At each end of a linear stage a plate closes the housing and stops a runaway carriage, whose two buffers strike it at y = ±37, z = 46 with 2,750 N together (y from the stage's middle, z up from its mounting face). The base's end face, 166 mm wide, has M6 threads 13 mm deep at y = ±63.5, z = 15.5, and 4 mm dowels standing out 4 mm at y = ±75, z = 8. A 1.5 mm cover sheet, flat at z = 62 out to y = ±36 and then falling to z = 55 at ±67, runs 7.6 mm past the base with a tongue 124 mm wide, and has 3.4 mm holes at y = ±31, 4 mm past the base. The stage must rest on its base alone; 80 plates are needed a year. The motor inside runs on 300 V DC, so the plate and the cover must be earthed to the base through their screwed seats.

The blow lands 30.5 mm above the screws, so the plate works as a short cantilever. At 12 mm thick, with the two counterbores taken off its width, it sees about 25 MPa. I mill it from 6061-T6, tumble it and anodise it, with its seats against the base and under the cover masked: anodising insulates, and bare metal there earths both plate and cover.

The M6 heads are sunk 7 mm, which leaves 5 mm under them. About the lower edge each screw takes 2,750 × 45.5 / 15 / 2 = 4.2 kN, below its clamping force but worth a test. The dowels locate the plate in 4.03 mm holes.

An 8 mm deep rebate follows the underside of the cover and takes its tongue. Two M3 threads from above hold the sheet down. The lower edge ends 0.5 mm above the mounting face, so the plate never lifts the stage off its seat.

The part in build123d (millimetres):

```python
"""End plate."""

import math
from build123d import *

FINE = {12: 0.5, 14: 1.5}
PITCH = {2: 0.4, 2.5: 0.45, 3: 0.5, 4: 0.7, 5: 0.8, 6: 1, 8: 1.25, **FINE}
CLEAR = {2: 2.4, 2.5: 2.9, 3: 3.4, 4: 4.5, 5: 5.5, 6: 6.6}
SINK = {2.5: 5.3, 3: 6, 4: 7.5, 5: 9.5, 6: 11}
WIDE_SINK = 13  # counterbore of the M6 screws
DOWEL_SLIP = 4.03
STAGE_W = 166
HALF = STAGE_W / 2
END_T, END_TOP, END_KNEE, END_SHOULDER = 12, 63, 13, (70.5, 55.5)
END_SCREW = (63.5, 15.5)
END_GRIP, END_DOWEL, REBATE = 5, (75, 8), 8
END_RELIEF = 0.5  # the plates end above the seat, so a stage stands on its base alone
COVER_TOP = 62
COVER_FLAT = 36
COVER_HALF = 67
COVER_EDGE = 55
COVER_T = 1.5
COVER_TONGUE = 62
COVER_SCREW = 31
UP = (0, 0, 1)
DOWN = (0, 0, -1)
RIGHT = (1, 0, 0)
BACK = (0, 1, 0)
HANGING = (Align.CENTER, Align.CENTER, Align.MAX)
SIDES = (1, -1)


def facing(normal, points):
    """Places whose Z is the outward normal of a face."""
    return [Plane(point, x_dir=UP if normal[0] else RIGHT, z_dir=normal).location for point in points]


def level(z, points, normal=UP):
    return facing(normal, [(x, y, z) for x, y in points])


def drill(places, diameter, depth):
    with Locations(*places):
        Cylinder(diameter / 2, depth, align=HANGING, mode=Mode.SUBTRACT)


def tap(places, size, depth, pitches=3):
    """A blind thread; the core hole runs so many pitches deeper."""
    drill(places, size, depth)
    drill(places, size - PITCH[size], depth + pitches * PITCH[size])


def counterbore(places, size, sink, depth, diameter=None):
    drill(places, CLEAR[size], depth)
    drill(places, diameter or SINK[size], sink)


def both_sides(half):
    """A closed outline from its right half, which runs upward."""
    return half + [(-x, y) for x, y in reversed(half)]


def prism(plane, points, height, radius=0, mode=Mode.ADD):
    with BuildSketch(plane) as section:
        with BuildLine():
            Polyline(*points, close=True)
        make_face()
        if radius:
            fillet(section.vertices(), radius)
    extrude(section.sketch, amount=height, dir=plane.z_dir, mode=mode)


def roof(y, below=0):
    """Height of the cover's sloping face at y, or of a face parallel to it."""
    slope = (COVER_TOP - COVER_EDGE) / (COVER_HALF - COVER_FLAT)
    return COVER_TOP - slope * (y - COVER_FLAT) - below * math.hypot(1, slope)


COVER_ANGLE = math.degrees(math.atan2(COVER_TOP - COVER_EDGE, COVER_HALF - COVER_FLAT))
COVER_CREASE = COVER_FLAT - COVER_T * math.tan(math.radians(COVER_ANGLE / 2))  # on the underside


def end_plate(thickness, top):
    """A plate that lies flat: X across the stage, Y up, and the face toward the base at Z = 0."""
    prism(Plane.XY, both_sides([(HALF, END_RELIEF), (HALF, END_KNEE), END_SHOULDER, (COVER_FLAT + 0.5, top)]), thickness, 2)
    wall = COVER_TONGUE + 3
    seat = both_sides([(COVER_CREASE, COVER_TOP - COVER_T), (wall, roof(wall, COVER_T + 0.2)), (wall, 2 * top)])
    prism(Plane.XY, seat, REBATE, 2.2, Mode.SUBTRACT)  # the cover's tongue lies in this rebate
    counterbore(level(thickness, [(side * END_SCREW[0], END_SCREW[1]) for side in SIDES]), 6, thickness - END_GRIP, thickness, WIDE_SINK)
    drill(level(0, [(side * END_DOWEL[0], END_DOWEL[1]) for side in SIDES], DOWN), DOWEL_SLIP, 6)
    tap(facing(BACK, [(side * COVER_SCREW, COVER_TOP - COVER_T, REBATE / 2) for side in SIDES]), 3, 8)


with BuildPart() as plate:
    end_plate(END_T, END_TOP)

result = plate.part
```
